The wrist of a robot swings on a 25 mm shaft in two taper roller bearings, one in each side of a yoke. One cap per side closes the bearing and sets its preload: 1,200 a year.

From the yoke's outer face, inward:
- The bore is 47 mm, and the bearing's outer ring begins 10 mm in.
- A shim, 37 × 47 × 1 mm, lies on that ring.
- The shaft's end stands 5 mm in and turns relative to the cap.

The boss round the bore is 70 mm across, with four M4 threads, 10 deep, on a 59 circle. A cable loop swings nearby, so let no screw head stand out. In a fault the bearing pushes outward with about 3.5 kN. Grease must stay in and splashes out.

The cap must reach 9 mm into the bore to press the shim, yet leave the shaft's end free. I turn it from 6061 bar as a flange with a hollow spigot.

The spigot is 46.96 mm across and 9 mm long. A 41 mm recess, 7 mm deep, leaves a ring 3 mm wide that presses only on the outer part of the shim. The shaft's end stands in this recess with 3 mm before it. Choosing the shim sets the preload.

The flange covers the 70 mm boss and is 6 mm thick. Four M4 heads sit flush in 4 mm deep counterbores. That leaves 2 mm under each head. At 3.5 kN the shear there is 875 N / (π × 7 × 2) = 20 MPa, so it is enough.

The centre is closed, so no grease passes there. Bare metal alone wouldn't seal the joint with the boss: splashes reach it at the rim and through the screw holes, with only about 3 mm of face between those holes and the bore. So once the shim is chosen, the cap goes on with a thin bead of anaerobic flange sealant round that face, inside the screws. It keeps the splashes out and the grease in. The metal still meets, so the shim's choice stands.

CAD program (FreeCAD, mm):

```python
"""Pivot cap."""

import FreeCAD as App
import Part
from FreeCAD import Vector
from math import cos, radians, sin

CLEAR = {3: 3.4, 4: 4.5, 5: 5.5, 6: 6.6, 8: 9, 10: 11, 12: 13.5}
LEAD_IN = 0.5
SLIP = 0.04  # play of a spigot or pin, taken off the shaft

TAPER_D = 47  # 32005
PIVOT_R = 35
CAP_T = 6
CAP_CIRCLE = 59
CAP_SPIGOT = 9


def polar(r, angle):
    return r * cos(radians(angle)), r * sin(radians(angle))


def circle_of(count, d):
    """Evenly spaced points; they straddle the x axis."""
    return [polar(d / 2, 180 / count + 360 * k / count) for k in range(count)]


def turned(profile):
    """Revolves (radius, height) points about the z axis."""
    points = [Vector(r, 0, z) for r, z in profile]
    section = Part.Face(Part.makePolygon(points + points[:1]))
    return section.revolve(Vector(0, 0, 0), Vector(0, 0, 1), 360)


def drilled(points, d, depth, sink):
    """Through holes down from the cap's top, each with a counterbore (d, depth)."""
    holes = []
    for x, y in points:
        holes.append(Part.makeCylinder(d / 2, depth + 1, Vector(x, y, CAP_T - depth - 0.5)))
        holes.append(Part.makeCylinder(sink[0] / 2, sink[1] + 1, Vector(x, y, CAP_T - sink[1])))
    return holes


def chamfered(d, z0, z1, c=LEAD_IN):
    """The outside of a plain round, as (radius, height) points."""
    return [(d / 2 - c, z0), (d / 2, z0 + c), (d / 2, z1 - c), (d / 2 - c, z1)]


def solid_of(outside):
    return [(0, outside[0][1]), *outside, (0, outside[-1][1])]


CAP_OUTSIDE = [*chamfered(TAPER_D - SLIP, -CAP_SPIGOT, 0)[:2], ((TAPER_D - SLIP) / 2, 0), (PIVOT_R, 0), *chamfered(2 * PIVOT_R, 0, CAP_T)[2:]]
CAP_RECESS = [(41 / 2 + LEAD_IN, -CAP_SPIGOT), (41 / 2, -CAP_SPIGOT + LEAD_IN), (41 / 2, -2)]
CAP_HOLES = drilled(circle_of(4, CAP_CIRCLE), CLEAR[4], CAP_T, sink=(8, 4))  # a bead of flange sealant goes round the flange's inner face, inside them

cap = turned(solid_of(CAP_OUTSIDE))
cap = cap.cut(turned(solid_of(CAP_RECESS)))
for hole in CAP_HOLES:
    cap = cap.cut(hole)

result = cap.removeSplitter()
Part.show(result)
```
